A robot vacuum cleaner's side brush hangs from the last gear of its gearbox, on an upright axis. Let z = 0 be the gear's underside, drawn 0.1 mm above the case's face on which it comes to rest. It is driven by a nylon pinion of 12 teeth, module 0.5, 20°, shift +0.35, at 20.5 mm, with a step of nearly 6:1. Below, the case offers a sleeve of 8.2 mm bore down to z = −8.3. The brush has a 5.65 mm square socket from −8.8 to −14 and is held by an ST2.2 screw from underneath. Above, another pinion passes over the teeth at z = 5.4, and the cover has a boss at 5.3 with a 3.2 mm hole, 4.3 mm deep. Rugs push the brush upward, and a jam loads it with 0.14 N m at a normal speed of 160 rpm. Build 100,000 a year.

Seventy teeth at module 0.5 fit the 20.5 mm centres and give 5.8:1. The jam torque puts 0.14 / 0.0175 = 8 N on a tooth, little for a face 4 mm wide.

I make gear and shaft in one piece of acetal, which runs in the case's sleeve without a bush. An 8 mm journal goes down through the case. A 5.5 mm square, 5.4 mm long, drives the brush, with a 1.75 mm hole up its middle for the screw. A 3 mm stub on top runs in the cover, so the shaft is held at both ends.

The upward push decides the heights. The hub stands 5 mm high and meets the cover's boss 0.3 mm above its drawn place, a lift of 0.4 mm from rest. The teeth, only 4 mm high, are then still 1.1 mm under the passing pinion. If the teeth were as high as the hub, they would come within 0.1 mm of it.

Between hub and rim the gear is thinned to a 2.4 mm web, to limit sink.

The part in CadQuery (millimetres):

```python
"""Side drive gear."""

import math
import cadquery as cq

WALL = 2
DRAFT = 0.6
SMALL_PILOT = 1.75
LEDGE_Z = 16.5
LEDGE_TOP = LEDGE_Z + WALL
SQUARE, JOURNAL = 5.5, 8  # the square that drives the brush, and the journal above it
SIDE_STAGES = [(0.5, 12, 62, 0.35), (0.5, 12, 70, 0.35)]
SIDE_GEAR_FACE, SIDE_GEAR_HUB, SIDE_GEAR_WEB = 4, 5, 2.4  # when a rug lifts the brush, the drive gear's hub meets the cover and its teeth stay under the motor's pinion


def at_angle(r, degrees):
    return r * math.cos(math.radians(degrees)), r * math.sin(math.radians(degrees))


def down_from(z):
    """A workplane at height z that extrudes downward."""
    return cq.Workplane(cq.Plane((0, 0, z), (1, 0, 0), (0, 0, -1)))


def tip_r(module, count, shift):
    return module * (count / 2 + min(shift + 1, 1.25))


def teeth(module, count, shift):
    """A spur gear of 20 degrees with a tooth on +x, thinned for a backlash of 0.2 module; each flank is an arc through its involute."""
    pitch, alpha = module * count / 2, math.radians(20)
    base, root, tip = pitch * math.cos(alpha), pitch + module * (shift - 1.25), tip_r(module, count, shift)

    def involute(a):
        return math.tan(a) - a

    def half(r):
        return math.degrees((math.pi / 2 + 2 * shift * math.tan(alpha) - 0.1) / count + involute(alpha) - involute(math.acos(base / r)))

    middle = root + (tip - root) * 0.45
    outline = cq.Workplane("XY").moveTo(*at_angle(root, -half(root)))
    for k in range(count):
        a = 360 * k / count
        outline = (
            outline
            .threePointArc(at_angle(middle, a - half(middle)), at_angle(tip, a - half(tip)))
            .threePointArc(at_angle(tip, a), at_angle(tip, a + half(tip)))
            .threePointArc(at_angle(middle, a + half(middle)), at_angle(root, a + half(root)))
            .threePointArc(at_angle(root, a + 180 / count), at_angle(root, a + 360 / count - half(root)))
        )
    return outline.close()


def wheel_of(stage):
    return teeth(stage[0], stage[2], -stage[3])


SIDE_CASE_Z = LEDGE_TOP + 2
SIDE_HUB_Z1 = 14

foot = SIDE_HUB_Z1 + 0.2 - SIDE_CASE_Z - 2.3

recess = down_from(SIDE_GEAR_FACE).circle(27 / 2).extrude(SIDE_GEAR_FACE - SIDE_GEAR_WEB, taper=2)
hub = down_from(SIDE_GEAR_HUB).circle(8 / 2).extrude(SIDE_GEAR_HUB - SIDE_GEAR_WEB, taper=-2)
pin = cq.Workplane("XY", origin=(0, 0, SIDE_GEAR_HUB)).circle(3 / 2).extrude(9 - SIDE_GEAR_HUB)
journal = down_from(0).circle(JOURNAL / 2).extrude(-foot, taper=0.5)
square = (
    down_from(foot)
    .placeSketch(cq.Sketch().rect(SQUARE, SQUARE).vertices().fillet(0.6))
    .extrude(5.4, taper=DRAFT)
)
# The cored hole for a tapping screw, from its mouth at the end of the square.
pilot = cq.Workplane("XY", origin=(0, 0, foot - 5.4)).circle(SMALL_PILOT / 2).extrude(2 - (foot - 5.4))

result = (
    wheel_of(SIDE_STAGES[1])
    .extrude(SIDE_GEAR_FACE)
    .cut(recess)
    .union(hub)
    .union(pin)
    .union(journal)
    .union(square)
    .cut(pilot)
)
```
